An optical encoder on the back of a motor needs a cap that keeps oil mist off its disc and board and carries its cable socket. Datum: the cap's open face and the axis.

- The cap slides over a round carrier, 51.95 mm in diameter with an O-ring, which reaches 6 mm inside.
- Three standoffs on a 43 mm circle, at 30, 150 and 270 degrees, end 25.6 mm inside with M3 threads and hold the cap.
- Socket at 90 degrees: 25 mm square foot with an O-ring, centred 15 mm from the open face; 16 mm opening, M2.5 screws on a 19.8 mm square.
- The socket takes the pull of a screwed cable plug.
- Protection IP54.
- Room: 40 mm from the axis and 35 mm long.
- 400 a year.

At 400 a year the cap is milled from a block of 6061, which needs no mould and gives the O-ring a true bore. The bore is 52 mm and the outside 58 mm, so the wall is 3 mm. The bore's mouth is chamfered so that it doesn't cut the O-ring.

The socket needs a flat, so two straight flanks run up from the round to a pad 26 mm wide, 33.5 mm from the axis. At the screws there is 9.5 mm of metal above the bore. The M2.5 holes are 6.3 mm deep and stay blind, so they need no seal.

The bore is 25.6 mm deep and its floor rests on the standoffs. The 3.4 mm end wall takes three countersunk M3 screws, which leave the back smooth. Their holes go right through, so the screws get sealant under their heads to keep IP54. The length of 29 mm also holds the whole socket foot.

The part in build123d (millimetres):

```python
"""Encoder housing."""

import math
from build123d import *

LEAD_IN = 0.6
PITCH = {2.5: 0.45, 3: 0.5, 4: 0.7, 5: 0.8, 6: 1}
CLEAR = {2.5: 2.9, 3: 3.4, 4: 4.5, 5: 5.5}
SOCKET_SCREWS = 19.8
SOCKET_HOLE = 16
ENCODER_D = 58
ENCODER_Z = 211
ENCODER_L = 29
PAD_W, PAD_H, PAD_Z, PAD_THREAD = 26, 33.5, 226, 5.5
ENCODER_BORE = 52
POST_PCD = 43
LOW_POST = 10
HIGH_POST = 8
CARRIER_Z = 208
CARRIER_T = 9
BOARD_T = 1.6
BOARD_Z = CARRIER_Z + CARRIER_T + LOW_POST
ENCODER_DEPTH = BOARD_Z + BOARD_T + HIGH_POST - ENCODER_Z
CSK_D = 6.8  # ISO 10642 M3


def polar(r, angle):
    return r * math.cos(math.radians(angle)), r * math.sin(math.radians(angle))


def circle_of(pcd, count, start=0):
    return [polar(pcd / 2, start + k * 360 / count) for k in range(count)]


SOCKET_CORNERS = [(a * SOCKET_SCREWS / 2, b * SOCKET_SCREWS / 2) for a in (-1, 1) for b in (-1, 1)]
POSTS = circle_of(POST_PCD, 3, 30)


def chamfered(profile):
    """The profile's points, with each corner that names a chamfer cut off."""
    points = []
    for k, (d, z, *size) in enumerate(profile):
        if not size:
            points.append((d, z))
            continue
        for other in (profile[k - 1], profile[(k + 1) % len(profile)]):
            share = size[0] / math.hypot((other[0] - d) / 2, other[1] - z)
            points.append((d + (other[0] - d) * share, z + (other[1] - z) * share))
    return points


def half_section(profile):
    """The face that, revolved about z, gives the profile."""
    return Face(Wire.make_polygon([(d / 2, 0, z) for d, z in chamfered(profile)]))


def drill_depth(m, thread):
    """Depth of the tap drill's full diameter under a blind thread."""
    return thread + 1.5 * PITCH[m] + 0.1


def tapped(m, thread):
    """A blind tapped hole at each of the current locations."""
    CounterBoreHole((m - PITCH[m]) / 2, m / 2, thread, drill_depth(m, thread))


def on_face(z, spots, facing=1):
    """Places for holes in a face at z that looks to the rear (1) or to the front (-1)."""
    return Locations(*[Plane((x, y, z), z_dir=(0, 0, facing)).location for x, y in spots])


ENCODER_TANGENT = polar(ENCODER_D / 2, math.degrees(math.atan2(PAD_H, PAD_W / 2) - math.acos(ENCODER_D / 2 / math.hypot(PAD_W / 2, PAD_H))))


def encoder_outline():
    """Round, with two flanks that run up to the socket's pad."""
    r, corner, tangent = ENCODER_D / 2, (PAD_W / 2, PAD_H), ENCODER_TANGENT
    with BuildSketch() as outline:
        with BuildLine():
            Polyline(tangent, corner, (-corner[0], corner[1]), (-tangent[0], tangent[1]))
            ThreePointArc((-tangent[0], tangent[1]), (0, -r), tangent)
        make_face()
    return outline.sketch


ENCODER_PAD = Plane((0, PAD_H, PAD_Z - ENCODER_Z), x_dir=(0, 0, 1), z_dir=(0, 1, 0))

with BuildPart() as housing:
    extrude(encoder_outline(), ENCODER_L, dir=(0, 0, 1))
    chamfer(housing.edges().group_by(Axis.Z)[-1], LEAD_IN)
    revolve(half_section([(0, 0), (ENCODER_BORE + 2 * LEAD_IN, 0), (ENCODER_BORE, LEAD_IN), (ENCODER_BORE, ENCODER_DEPTH), (0, ENCODER_DEPTH)]), Axis.Z, mode=Mode.SUBTRACT)
    with on_face(ENCODER_L, POSTS):
        CounterSinkHole(CLEAR[3] / 2, CSK_D / 2, ENCODER_L - ENCODER_DEPTH, 90)
    with Locations(ENCODER_PAD):
        Hole(SOCKET_HOLE / 2, PAD_H / 2)
        with Locations(*SOCKET_CORNERS):
            tapped(2.5, PAD_THREAD)

result = housing.part
```
